This piece holds the steering servo of a 1/5-scale camera car upright on the chassis.

Datum: the servo's output axis, at the top of the chassis; y rearward, z up.

- Servo case: 30 mm wide, 66 mm long with its middle at y = 17, from z = 2 upward.
- Its lugs rest at z = 42 and are 3 mm thick. They have four M3 holes at x = ±8.5, y = −20 and 54.
- The chassis is 4 mm thick, with two countersunk M4 holes at x = 0, y = −22 and 56.
- The steering link pulls or pushes along y with up to 104 N, 68 mm above the chassis.
- No wider than the servo, as other units stand beside it.
- Splashes and dirt; the servo must come out upward.
- 12 a year.

The link's push tries to tip the servo: 104 N × 68 mm = 7.1 N m. Spread over foot screws 78 mm apart, this would pull 91 N on one of them, if the mount were one stiff block.

I join two posts by a thin floor, as one sintered PA12 piece. The posts are 30 mm wide, 11.2 mm thick and 42 mm high, and stand 66.6 mm apart, so that the case drops in with 0.3 mm at each end. The 1.8 mm floor only keeps the posts at their distance. It is drawn 0.2 mm clear of the case, so that the servo rests on its lugs. Sintering can be 0.3 mm out over this depth, so I try the servo in each mount and scrape the floor if the lugs do not lie flat.

So thin a floor does not make the posts one stiff block. Each takes half the push at its top, which gives up to 52 N × 42 mm = 2.2 N m at its foot. There it rocks on its inner edge, 5.7 mm from the M4 screw, which pulls up to 383 N on the screw. The two feet then take 4.4 of the 7.1 N m, and the other 2.7 N m, over the 78 mm between the screws, adds 35 N. The screw then pulls with 418 N at most. Over 12 mm of thread this shears the nylon with about 3 MPa, which it holds easily.

Each post takes two M3 screws from above, in 11 mm deep pilot holes, and one M4 from below, 13 mm deep. In a 42 mm post these holes do not meet. The sides stay open, which keeps the mount as narrow as the servo.

The model, in CadQuery:

```python
"""Servo mount. From the chassis, under the servo's output."""

import cadquery as cq

SIDES = (1, -1)
PILOT = {3: 2.4, 4: 3.2}  # for thread-forming screws in nylon
SERVO_CASE, SERVO_OUT, SERVO_HOLES, SERVO_LUG_Z = (30, 66, 54), 17, (8.5, 37), 42

SERVO_SCREWS = [(i * SERVO_HOLES[0], SERVO_OUT + j * SERVO_HOLES[1]) for i in SIDES for j in SIDES]
SERVO_FEET = [(0, SERVO_OUT + j * (SERVO_HOLES[1] + 2)) for j in SIDES]

w, length, _ = SERVO_CASE
mount = (
    cq.Workplane("XY", origin=(0, SERVO_OUT, 0))
    .box(w, length + 23, SERVO_LUG_Z, centered=(True, True, False))
    .edges("|Z")
    .fillet(2)
)
case = cq.Workplane("XY", origin=(0, SERVO_OUT, 1.8)).box(
    w, length + 0.6, SERVO_LUG_Z - 1.8, centered=(True, True, False)
)
screws = (
    cq.Workplane("XY", origin=(0, 0, SERVO_LUG_Z))
    .pushPoints(SERVO_SCREWS)
    .circle(PILOT[3] / 2)
    .extrude(-11)
)
feet = cq.Workplane("XY").pushPoints(SERVO_FEET).circle(PILOT[4] / 2).extrude(13)

result = mount.cut(case).cut(screws).cut(feet)
```
